Both boots of a toy robot wear a red shield on the shin. Each boot is a pair of white ABS shells, which meet on its middle plane and must open again for repair. So each shield is shared between two shells, and this part covers one side of it: the outer shell of the right boot and the inner shell of the left.

- Heights are from the floor. The shin is alike on both sides of its middle plane.
- Holes of 3.2 mm lie on the seam at heights of 77 and 95 mm, half in each shell.
- The thigh's front edge dips to 108 mm as it swings.
- The shield should stand out clearly from the shin, and its colour must last.
- Children handle it, and it must not come off.
- 200,000 a year.

Because the shin is symmetrical, a half shield cut on the middle plane fits either boot, and one mould fills both places.

I mould it in red ABS: the colour goes right through, and it cements well to the ABS shell. The back follows the shin and leaves 0.1 mm for cement over its whole area. The front is 3 mm proud of the shin, which reads as a separate plate from a distance.

The half is 21.5 mm wide at the top and runs down to a rounded tip on the seam at about 66 mm. Its top edge, at about 103 mm, stays 5 mm below the lowest reach of the thigh. Two half-round pegs, 2.8 mm across, enter the seam's holes and hold it in place while the cement sets. The edges have 2 degrees of draft, but the one along the seam has 1.

The part in CadQuery (millimetres):

```python
"""Shin plate right."""

import cadquery as cq
from math import atan2, cos, hypot, radians, tan

LEAN = 0.035  # of the skins at their seams: 2 degrees
SEAM = 0.02  # each half shield stops at least this far short of the seam, so that the two don't hold the shells apart
CEMENT = 0.1  # bond line under the trim
SHIN = [(51, -24, 15, 21, 21, 15, 12, 14, 8), (66, -26, 19, 26.5, 26.5, 17, 17, 16, 11), (84, -25, 23, 31, 31, 18, 23, 18, 14),
        (104, -20, 18, 24, 24, 18, 14, 16, 9)]
X, Y, Z = cq.Vector(1, 0, 0), cq.Vector(0, 1, 0), cq.Vector(0, 0, 1)
BOTH = (1, -1)


def outline(corners, inset=0, height=0):
    """A closed line through corners (u, v, radius), set in by inset."""
    points = [cq.Vector(u, v, height) for u, v, _ in corners]
    bends = []
    for k, p in enumerate(points):
        come, go = (p - points[k - 1]).normalized(), (points[(k + 1) % len(points)] - p).normalized()
        turn = atan2(come.cross(go).z, come.dot(go))
        p = p + Z.cross(come + go) * (inset / (1 + come.dot(go)))
        r = corners[k][2] - inset
        run = r * tan(turn / 2)
        bends.append((p - come * run, p + (go - come).normalized() * (r / cos(turn / 2) - r), p + go * run))
    edges = []
    for bend, following in zip(bends, bends[1:] + bends[:1]):
        edges.append(cq.Edge.makeThreePointArc(*bend))
        edges.append(cq.Edge.makeLine(bend[-1], following[0]))
    return cq.Wire.assembleEdges(edges)


def prism(plane, corners, start, end, draft, inset=0):
    """An outline extruded from start to end, narrowing by its draft."""
    levels = [(start, inset), (end, inset + (end - start) * tan(radians(draft)))]
    solid = cq.Solid.makeLoft([outline(corners, i, h) for h, i in levels], True)
    return cq.Workplane(obj=solid.moved(cq.Plane.named(plane).location))


def paired(half):
    """An outline from its right half."""
    return half + [(-c[0], *c[1:]) for c in half[::-1] if c[0]]


def faceted(row, sag=5, crown=0.4, bulge=0.03):
    """The front of a section, from just across the seam: a flat, a bevel and the handle of the flank. Every second point is an arc's handle."""
    place, v0, v1, _, depth, f0, bevel0, _, bevel1 = row
    w = depth - crown
    a, b = (f0, v0 + sag), (w, v0 + bevel0)
    swell = ((a[0] + b[0]) / 2 + bulge * (b[1] - a[1]), (a[1] + b[1]) / 2 - bulge * (b[0] - a[0]))
    v = v0 + 0.6 * f0 * LEAN
    points = [(-0.6 * f0, v), (0, v0), (0.6 * f0, v), a, swell, b, (w + 2 * crown, (b[1] + v1 - bevel1) / 2)]
    return [cq.Vector(x, y, place) for x, y in points]


def eased(rows, creases):
    """The rows with two handle rows between each pair, on curves that never overshoot and that break at the creases."""
    steps = [hypot(b[0] - a[0], max(abs(q - p) for p, q in zip(a[1:5], b[1:5]))) for a, b in zip(rows, rows[1:])]
    rates = [[(q - p) / h for p, q in zip(a, b)] for a, b, h in zip(rows, rows[1:], steps)]

    def slope(k, span):
        if k in (0, len(rows) - 1) or rows[k][0] in creases:
            other = 2 * span + 1 - k
            if other in (0, len(rows) - 1) or rows[other][0] in creases:
                return rates[span]
            return [1.5 * r - s / 2 for r, s in zip(rates[span], slope(other, span))]
        return [(p + q) / 2 if i == 0 else 2 * p * q / (p + q) if p * q > 0 else 0 for i, (p, q) in enumerate(zip(rates[k - 1], rates[k]))]

    out = [rows[0]]
    for k, h in enumerate(steps):
        out += [[v + s * h / 3 for v, s in zip(rows[k], slope(k, k))], [v - s * h / 3 for v, s in zip(rows[k + 1], slope(k + 1, k))], rows[k + 1]]
    return out


def shin_net(wall):
    """The control points of the shin's front above its second row, less wall all round."""
    net = [faceted(r) for r in eased(SHIN, (84,))]
    n = len(net)
    for i in range(3):
        net[i] = [p + Z * (abs(p.x) * LEAN * (1 - i / 3)) for p in net[i]]
        net[-1 - i] = [p - Z * (abs(p.x) * LEAN * (1 - i / 3)) for p in net[-1 - i]]

    def set_in(i, j):
        p, normals, top = net[i][j], [], i == n - 1
        for di in (d for d in BOTH if i + d < n):
            normals += [((net[i + di][j] - p).cross(net[i][j + dj] - p) * (di * dj)).normalized() for dj in BOTH]
        if top:
            normals += [cq.Vector(-LEAN if p.x > 0 else 0, 0, -1).normalized()] * 2
        total = sum(normals, cq.Vector(0, 0, 0))
        a, b, c = (sum((v * v.dot(e) for v in normals), e * 0.02) for e in (X, Y, Z))
        aim = (total + total.normalized() * 0.02) * wall
        shift = cq.Vector(aim.dot(b.cross(c)), aim.dot(c.cross(a)), aim.dot(a.cross(b)))
        q = p + shift * (1 / a.dot(b.cross(c)))
        u = 0 if j == 1 else q.x
        return cq.Vector(u, q.y, SHIN[-1][0] - wall * hypot(1, LEAN) - abs(u) * LEAN if top else q.z)

    return [[set_in(i, j) for j in range(1, 6)] for i in range(3, n)]


def ahead(net, i, j):
    """All that lies in front of one patch of the net. The patch runs on a little past its borders."""
    places = [-0.1 + 1.2 * k / 20 for k in range(21)]
    points = []
    for t in places:
        along = ((1 - t) ** 3, 3 * t * (1 - t) ** 2, 3 * t ** 2 * (1 - t), t ** 3)
        row = []
        for s in places:
            across = ((1 - s) ** 2, 2 * s * (1 - s), s ** 2)
            row.append(sum((net[i + k][j + m] * (a * b) for k, a in enumerate(along) for m, b in enumerate(across)), cq.Vector(0, 0, 0)))
        points.append(row)
    patch = cq.Face.makeSplineApprox(points, tol=1e-3, minDeg=3, maxDeg=8)
    return cq.Workplane(obj=cq.Solid.extrudeLinear(patch, cq.Vector(0, -50, 0)))


def shin_skin(wall=0):
    """The front of the shin under the plate: a block cut back to two flats and a bevel, which meet in ridges."""
    net = shin_net(wall)
    body = cq.Workplane("XY", origin=(-1, -45, 60)).box(30, 45, 44, centered=False)
    for i, j in ((0, 0), (3, 0), (3, 2)):
        body = body.cut(ahead(net, i, j))
    return body


SHIN_PEGS = (77, 95)
TRIM_PEG = 3
SHIN_PLATE = paired([(0, 62, 10), (16, 77, 32), (21.5, 102.8, 1.5)])

# The part of the plate on one side of its limb's seam
way = cq.Vector(1, LEAN / 2, 0).normalized()
half = cq.Workplane(cq.Plane(cq.Vector(0, -20, 0) + way * SEAM, Z, way)).box(400, 400, 100, centered=(True, True, False))
outside = shin_skin(-3).intersect(prism("XZ", SHIN_PLATE, 6, 36, 2, -0.3)).intersect(half)

# Pegs that enter the seam
inside = shin_skin(-CEMENT)
for z, y in zip(SHIN_PEGS, (-23.5, -20.5)):
    peg = (
        cq.Workplane("XY", origin=(0, y, z))
        .polyline([(0, -8), (-TRIM_PEG / 2, -8), (-(TRIM_PEG - 0.3) / 2, 0), (-(TRIM_PEG - 0.9) / 2, 0.3), (0, 0.3)])
        .close()
        .revolve(360, (0, 0), (0, 1))
    )
    inside = inside.cut(peg)

piece = outside.cut(inside)

result = piece.mirror("YZ")
```
